- Cools a 1,200 W saw motor: it draws air forward through the windings.
- Datum: a 19 mm shoulder on the motor shaft, which this part is pushed against from the rear.
- Shaft seat: knurled, 17.00 mm across and 12 mm long. The rotor starts right behind it.
- A fixed baffle behind has a 52 mm opening; its near face is 14.2 mm from the datum.
- The baffle's rim surrounds the fan at 80 mm inside diameter. Air must pass forward between the two to outlets ahead of the datum.
- 17,850 rpm, warm air, fine steel dust.
- 20,000 a year.

At 17,850 rpm a 70 mm fan has a rim speed of 65 m/s. A light material keeps the pull on itself small: for glass filled nylon, density × speed² is 1,360 × 65² = 5.8 MPa. So it is one PA6-GF30 moulding.

A 2 mm disc lies at the shoulder end, and 16 straight radial blades, 10 mm tall, stand on its rear face. They start at 19 mm radius, inside the baffle's 26 mm opening, so incoming air meets them at once. They end 2.2 mm short of the baffle, which limits the air that leaks back. Between the disc and the 80 mm rim, 5 mm is left all round for the air to turn forward.

The blades are 1.2 mm thick at their free edges, with one degree of draft. The hub has a 3 mm wall and fills the 12 mm seat. Its bore is finished to 16.94 mm, a press of 0.06 mm.

CAD program (CadQuery, mm):

```python
"""Fan. Z is the shaft's axis, with the rear toward -Z; the shaft's shoulder lies at Z = -70."""

from math import radians, tan
import cadquery as cq

DRAFT = 1.5
FAN_Z = -70
FAN_L = 12
FAN_BORE = 17


def blade_outline(inset=0):
    """Rounded outline of a blade, with all sides moved in."""
    return cq.Sketch().rect(15.5 - 2 * inset, 1.2 - 2 * inset).vertices().fillet(0.45 - inset)


bore_r = FAN_BORE / 2 - 0.03
hub_r = (FAN_BORE + 6) / 2
blade_l = FAN_L - 2

# Disc and drafted hub, with the bore
fan = (
    cq.Workplane("XZ")
    .polyline([
        (bore_r, FAN_Z),
        (35, FAN_Z),
        (35, FAN_Z - 2),
        (hub_r + blade_l * tan(radians(DRAFT)), FAN_Z - 2),
        (hub_r, FAN_Z - FAN_L),
        (bore_r, FAN_Z - FAN_L),
    ])
    .close()
    .revolve(360, (0, 0, 0), (0, 1, 0))
)

# Drafted blades, full size at the tip
blade = (
    cq.Workplane("XY")
    .placeSketch(
        blade_outline(-blade_l * tan(radians(1))),
        blade_outline().moved(cq.Location(cq.Vector(0, 0, -blade_l))),
    )
    .loft(ruled=True)
    .val()
)
blades = (
    cq.Workplane("XY", origin=(0, 0, FAN_Z - 2))
    .polarArray((19 + 34.5) / 2, 0, 360, 16)
    .eachpoint(lambda loc: blade.moved(loc))
)

result = fan.union(blades)
```
